A scrap tray 2060 mm long slides into a machine on two steel angle rails, and two of these parts end its travel, one on each rail. The datum is the tray's end face in the home position, at the level of the rail's track. The end face is flat from 4 to 50 mm above the track. Beyond it the track goes on for 16 mm before the rail's end slants away, and it is 41 mm wide. A full tray of about 80 kg, pushed home at 0.3 m/s, puts some 1.8 kN on each part. Grit and slag lie about. The yearly need is 3600.

A solid block is enough: a 20 mm length sawn from 20 x 10 mm steel flat, welded to the track. It needs no holes and no machining, and it paints with the bed.

It stands with its 10 mm thickness along the push, which leaves 6 mm of the 16 mm of track for the weld behind it. Its 20 mm height meets the flat of the tray's end between 4 and 20 mm above the track, so the push acts at about 12 mm. At the foot this gives 1800 N x 12 / (20 x 10² / 6) = 65 MPa, well below the 235 MPa at which S235 yields.

The weld must run along both sides as well as behind. Behind alone, even with 6 mm legs and so 4.2 mm at the throat, it would see 1800 N x 12 / (20 x 4.2² / 6) = 367 MPa and tear open. Two side welds with 3 mm legs, 2.1 mm at the throat, keep the block from tipping over its back edge at 1800 N x 12 / (2 x 2.1 x 10² / 3) = 154 MPa, below the 208 MPa usually allowed in fillet welds on S235. The front gets no weld, as the tray's end comes up against it.

A folded tab of 2 mm sheet, equally wide, would see 25 times the block's 65 MPa and bend over.

The model, in OpenSCAD:

```openscad
// Tray stop. The origin is on the floor, under the middle of the tray's length: the tray's end face is at x = 1030 and the track at z = 56.

$fn = 96;

tray_z = 56;
tray_half = 1030;

translate([tray_half, -10, tray_z])
    cube([10, 20, 20]);
```
